In a small air-breathing fuel cell, this plate gathers 1.25 A from a carbon felt and lets gas through to it. Positions are from the cell's centre.

- It lies in a pocket 67.6 × 32.6 mm, 0.2 mm deep, with 2.1 mm corners.
- A 3.7 mm wide way out, centred on x = 5.5 mm, leads to the cell's side at y = −20 mm.
- The air plate has openings of 2.2 × 2.5 mm. They are 2.15 and 5.45 mm either side of x = ±8.75 and ±26.25 mm, at y = ±2.1, ±5.7, ±9.9 and ±13.5 mm.
- A gasket seals on everything outside 64 × 29 mm.
- Outside the cell it connects either to a 0.5 mm² lead or to a link with a 3.9 × 0.4 mm slot, 2 mm from the side. Both are soldered.
- One piece must serve all four places, turned over where needed.
- Warm, moist and slightly acid.
- 8,000 a year.

With 128 openings in each of 8,000 plates, piercing and blanking in a press is the quick way. Stainless 316 at 0.2 mm fills the depth of the pocket and resists the damp. Its oxide film conducts badly and refuses solder, so it is plated with nickel for the solder and gold for the contact.

The openings repeat those of the air plate. The outermost ones are cut short at 64 × 29 mm, which leaves the gasket an unbroken border of 1.7 mm. About 35% of the active area is open, and the narrowest bar is 1.1 mm.

A 3.5 mm tab reaches 3 mm beyond the side of the cell. From the border to its 1.2 mm eye for the lead it loses about 6 mΩ × 1.25 A = 7.5 mV, little against 0.6 V. The outline is 67.4 × 32.4 mm, with 0.1 mm of play all round.

The model, in build123d:

```python
"""Collector."""

from math import copysign
from build123d import *

CELL_W = 40
LAYER_L = 67.4
LAYER_W = 32.4
LAYER_R = 2
COLLECTOR_T = 0.2
PUNCH_R = 0.2
SEAL_LAND = 1.7
ACTIVE_L = LAYER_L - 2 * SEAL_LAND
ACTIVE_W = LAYER_W - 2 * SEAL_LAND
BAY_PITCH = 17.5
WINDOW_PITCH_X = 7.6
WINDOW_PITCH_Y = 7.8
CROSS_W = 1.1
PANE_PITCH_X = 3.3
PANE_PITCH_Y = 3.6
PANE_L, PANE_W = PANE_PITCH_X - CROSS_W, PANE_PITCH_Y - CROSS_W
WINDOWS = [(bay * BAY_PITCH + side * WINDOW_PITCH_X / 2, row * WINDOW_PITCH_Y) for bay in (-1.5, -0.5, 0.5, 1.5) for side in (-1, 1) for row in (-1.5, -0.5, 0.5, 1.5)]
PANES = [(x + i * PANE_PITCH_X / 2, y + j * PANE_PITCH_Y / 2) for x, y in WINDOWS for i in (-1, 1) for j in (-1, 1)]
TAB_X, TAB_W, TAB_OUT, TAB_HOLE, TAB_HOLE_OUT = 5.5, 3.5, 3, 1.2, 1.9


def profile(corners, plane=Plane.XZ):
    """A closed outline through corners (u, v) or (u, v, radius)."""
    with BuildSketch(plane) as sketch:
        with BuildLine():
            Polyline(*[corner[:2] for corner in corners], close=True)
        make_face()
        for u, v, radius in (corner for corner in corners if len(corner) == 3):
            fillet(sketch.vertices().sort_by_distance((u, v, 0))[0], radius)
    return sketch.sketch


def opening(x, y):
    """Under a pane of the grid: x, y, length, width. The outer ones stop at the border, on which the gasket seals."""
    less_l, less_w = max(abs(x) + (PANE_L - ACTIVE_L) / 2, 0), max(abs(y) + (PANE_W - ACTIVE_W) / 2, 0)
    return x - copysign(less_l / 2, x), y - copysign(less_w / 2, y), PANE_L - less_l, PANE_W - less_w


OPENINGS = [opening(x, y) for x, y in PANES]
COLLECTOR_CORNERS = [(LAYER_L / 2, -LAYER_W / 2, LAYER_R), (LAYER_L / 2, LAYER_W / 2, LAYER_R), (-LAYER_L / 2, LAYER_W / 2, LAYER_R), (-LAYER_L / 2, -LAYER_W / 2, LAYER_R),
                     (TAB_X - TAB_W / 2, -LAYER_W / 2, 0.15), (TAB_X - TAB_W / 2, -CELL_W / 2 - TAB_OUT, 0.8), (TAB_X + TAB_W / 2, -CELL_W / 2 - TAB_OUT, 0.8), (TAB_X + TAB_W / 2, -LAYER_W / 2, 0.15)]
TAB_EYE = (TAB_X, -CELL_W / 2 - TAB_HOLE_OUT)

with BuildPart() as collector:
    with BuildSketch(Plane.XY.offset(-COLLECTOR_T / 2)):
        add(profile(COLLECTOR_CORNERS, Plane.XY))
        with Locations(TAB_EYE):
            Circle(TAB_HOLE / 2, mode=Mode.SUBTRACT)
        for size in {row[2:] for row in OPENINGS}:
            with Locations(*[row[:2] for row in OPENINGS if row[2:] == size]):
                RectangleRounded(*size, PUNCH_R, mode=Mode.SUBTRACT)
    extrude(amount=COLLECTOR_T)

result = collector.part
```
